- Lines a bearing seat in an aluminium end shield, so that the bearing can slide lengthwise cold or hot.
- Datum: floor of the shield's bore, z = 0.
- Shield: bore 88.00, 23.5 deep, in a hub of about 95 mm outside diameter; only z = 8.5 to 23 supports the liner, the rest is undercut. The shield may be heated to 160 °C for assembly and runs up to 80 K above room temperature.
- Bearing: steel outer ring, 80 x 18, from z = 4; it needs about 0.02 mm of play in diameter.
- A wave spring of 79 mm outside diameter lies between floor and bearing.
- Load: 1.9 kN radial, steady in direction.
- Yearly need: 3,000.

An aluminium seat would open round a steel bearing by 80 × 11e-6 × 80 = 0.07 mm when hot, several times the play allowed. A steel liner expands with the bearing and keeps the play small.

It is turned from C45 tube, 23.5 mm long, and ground inside and out, because both fits are in hundredths. The outside is 88.12 mm. At 160 °C the shield opens by about 0.28 mm and the sleeve drops in. In running, the aluminium grows away by 0.08 mm, and 0.04 mm of grip is left.

The bore is ground to 80.05 mm. Shrinking closes it by about 0.03 mm, which leaves the 0.02 mm that the bearing needs. The wall is 4 mm, and all four edges have a 0.6 mm lead-in.

The model, in build123d:

```python
"""Bearing sleeve."""

import math
from build123d import *

LEAD = 0.6  # lead-in chamfers
FRONT_BEARING = (40, 80, 18)
FRONT_WEB_AT = 11.5
FRONT_HUB_END = 35
SLEEVE_D, SLEEVE_L, FLOAT = 88, FRONT_HUB_END - FRONT_WEB_AT, 0.05  # shrinking in takes 0.03 of the float
SLEEVE_SHRINK = 0.12  # the shield goes on at 160 C, and still grips when the motor is hot


def outline(points, plane=Plane.XY):
    """A sketch through the points; a third number rounds that corner."""
    if sum(a[0] * b[1] - b[0] * a[1] for a, b in zip(points, [*points[1:], points[0]])) < 0:
        points = points[::-1]
    with BuildSketch(plane) as sketch:
        Polygon(*[p[:2] for p in points], align=None)
        for radius in sorted({p[2] for p in points if len(p) > 2}):
            corners = [p[:2] for p in points if p[2:] == (radius,)]
            fillet([v for v in sketch.vertices() if any(math.dist((v.X, v.Y), c) < 1e-4 for c in corners)], radius)
    return sketch.sketch


def section(points):
    """Half a section through the axis, to be revolved."""
    return outline(points, Plane.XZ)


def band(inner, outer, start, end):
    return [(inner, start), (outer, start), (outer, end), (inner, end)]


SLEEVE_R = ((FRONT_BEARING[1] + FLOAT) / 2, (SLEEVE_D + SLEEVE_SHRINK) / 2)

with BuildPart() as sleeve:
    revolve(section(band(*SLEEVE_R, 0, SLEEVE_L)), Axis.Z)
    chamfer(sleeve.edges().filter_by(GeomType.CIRCLE), LEAD)

result = sleeve.part
```
